A mower's nose roller trails behind an upright pivot. The part wanted here connects the two and swings right round with them. Datum: the lawn under the pivot, y toward the trailing side, z up, in mm.

- Pivot shaft: its 18 mm end face lies at z 76 and has an M8 thread.
- Roller: 68 across, 44 wide, centred at x 0, y 24, z 34. Its axle ends at x −28.3 in a flat face with an M6 thread.
- The roller must come off from one side for cleaning.
- From z 72 to 76, fixed parts leave a radius of 35 round the pivot.
- Loads at the roller's centre: 105 N upward, and with it 86 N along y when it meets a stone.
- Wet grass, grit and stones.
- Yearly need: 4,000.

One arm is enough, and it leaves the roller's other side free. I cut it by laser from 4 mm stainless 304 and make one bend of 5 mm inside radius. It then has no weld to rust.

Together the two forces make 136 N, 30.3 mm from the arm's middle plane, a moment of 4.1 N m. At the axle hole 16 mm of width is left, so the stress, taken as bending, is about 4,110 / (16 × 4² / 6) = 96 MPa, well under the yield of about 205. The 86 N push acts 40 mm below the top leg; with the 105 N at 24 mm it twists the leg by 6.0 N m, to about 41 MPa.

The top leg is 30 mm wide, with its free end rounded to 12 mm, and keeps inside the swing radius. From there the arm slants back to the axle, with 9 mm corners at its foot. The holes are 8.5 mm for the pivot's M8 screw and 6.5 mm for the axle's M6.

CAD program (FreeCAD, mm):

```python
"""Caster carrier."""

import math
import FreeCAD as App
import Part
from FreeCAD import Vector

TRAIL = 24
ROLLER_D = 68
ROLLER_W = 44
ROLLER_HUB = 6
CARRIER_Z = 72
CARRIER_T = 4
CARRIER_BEND = 5
CARRIER_W = 30
CARRIER_ROUND = 12


def outline(points):
    """A closed wire through (x, y, z) or (x, y, z, corner radius)."""
    corners = [Vector(*p[:3]) for p in points]
    ends = []
    for k, corner in enumerate(corners):
        radius = points[k][3] if len(points[k]) > 3 else 0
        if not radius:
            ends.append((corner, corner))
            continue
        a = (corner - corners[k - 1]).normalize()
        b = (corners[(k + 1) % len(corners)] - corner).normalize()
        half = a.getAngle(b) / 2
        reach, sag = radius * math.tan(half), radius / math.cos(half) - radius
        ends.append((corner - a * reach, corner + (b - a).normalize() * sag, corner + b * reach))
    edges = []
    for this, following in zip(ends, ends[1:] + ends[:1]):
        if len(this) == 3:
            edges.append(Part.Arc(*this).toShape())
        edges.append(Part.LineSegment(this[-1], following[0]).toShape())
    return Part.Wire(edges)


ARM_X = -ROLLER_W / 2 - ROLLER_HUB - 0.3


def carrier_arm():
    """The carrier's arm as seen from the side: (y, z)."""
    bend, axle = CARRIER_Z - CARRIER_T, ROLLER_D / 2
    return [(-CARRIER_W / 2, bend - 4), (TRAIL - 4, axle - 15, 9), (TRAIL + 16, axle - 5, 9), (CARRIER_W / 2, bend - 4)]


half = CARRIER_W / 2
top, outside = CARRIER_Z + CARRIER_T, ARM_X - CARRIER_T
arm_top = carrier_arm()[0][1]

# The bent sheet, with its inner and outer bend radius
section = outline([
    (half, -half, CARRIER_Z),
    (ARM_X, -half, CARRIER_Z, CARRIER_BEND),
    (ARM_X, -half, arm_top),
    (outside, -half, arm_top),
    (outside, -half, top, CARRIER_BEND + CARRIER_T),
    (half, -half, top),
])
carrier = Part.Face(section).extrude(Vector(0, CARRIER_W, 0))

# Round the two upright corners at the free end of the plate
corners = [e for e in carrier.Edges
           if abs(e.CenterOfMass.x - half) < 0.01 and abs(abs(e.CenterOfMass.y) - half) < 0.01]
carrier = carrier.makeFillet(CARRIER_ROUND, corners)

arm = Part.Face(outline([(outside, *p) for p in carrier_arm()])).extrude(Vector(CARRIER_T, 0, 0))
carrier = carrier.fuse(arm).removeSplitter()

# Holes for the pivot and the axle
pivot = Part.makeCylinder(8.5 / 2, CARRIER_T + 2, Vector(0, 0, CARRIER_Z - 1))
axle = Part.makeCylinder(6.5 / 2, CARRIER_T + 2, Vector(outside - 1, TRAIL, ROLLER_D / 2), Vector(1, 0, 0))
carrier = carrier.cut([pivot, axle])

result = carrier
Part.show(result)
```
